Design the crosspiece that joins the two main girders of a router's bed. Heights are from the floor. The girders' inner faces are 780 mm apart and stand from 50 to 350 mm. Five of the seven crosspieces lie opposite levelling feet. Each foot sits 100 mm outside the girder's outer face; the girder is 150 mm wide. The load comes down on the girders' middles, through the table's rails. A foot carries up to 6 kN and tries to twist the girder. Its push arrives at the inner face through two 25 mm round struts, 120 mm up and 72 mm either side of the crosspiece's middle. An oil-line trough rests on the crosspiece at 260 mm. Cables run on the floor, so stay above 50 mm. The whole bed is welded, then painted. We need 420 a year.

The crosspiece must stop the girders from twisting over their feet. About the inner face the foot's moment is 6 kN x 250 mm = 1.5 kNm. The load on the girder's middle takes off 6 kN x 75 mm = 0.45 kNm, which leaves 1.05 kNm for the crosspiece. I use S235 rectangular tube, sawn square to 780 mm and welded all round; a closed section also resists twist along the bed.

The section is 150 x 200 x 5 mm, with the 200 mm upright. It fills the height from 60 to 260 mm, so the trough lies straight on it. The 150 mm width puts the side walls 70 to 75 mm from the middle, right behind the struts, and the foot's push goes into a wall instead of an open end. With a section modulus of 194 cm³ the stress is only 5.4 MPa, so the size serves stiffness.

Welding closes both ends, so a 7 mm vent is drilled in the underside at mid-length.

CAD program (FreeCAD, mm):

```python
"""Cross tube. z runs along it from one girder's inner face and y points up; the origin lies on its axis, 160 mm above the floor."""

import FreeCAD as App
import Part
from FreeCAD import Vector

VENT = 7
GIRDER = (150, 300, 5)
GIRDER_X = 465
BED_INSIDE = GIRDER_X - GIRDER[0] / 2
CROSS = (150, 200, 5)


def rounded_bar(w, h, radius, length):
    bar = Part.makeBox(w, h, length, Vector(-w / 2, -h / 2, 0))
    corners = [e for e in bar.Edges if abs(e.CenterOfMass.z - length / 2) < 1e-6]
    return bar.makeFillet(radius, corners)


def cut_tube(section, length):
    w, h, wall = section
    outside = rounded_bar(w, h, 2 * wall, length)
    inside = rounded_bar(w - 2 * wall, h - 2 * wall, wall, length)
    vent = Part.makeCylinder(VENT / 2, wall + 1, Vector(0, -h / 2, length / 2), Vector(0, 1, 0))
    return outside.cut(inside).cut(vent)


result = cut_tube(CROSS, 2 * BED_INSIDE)
Part.show(result)
```
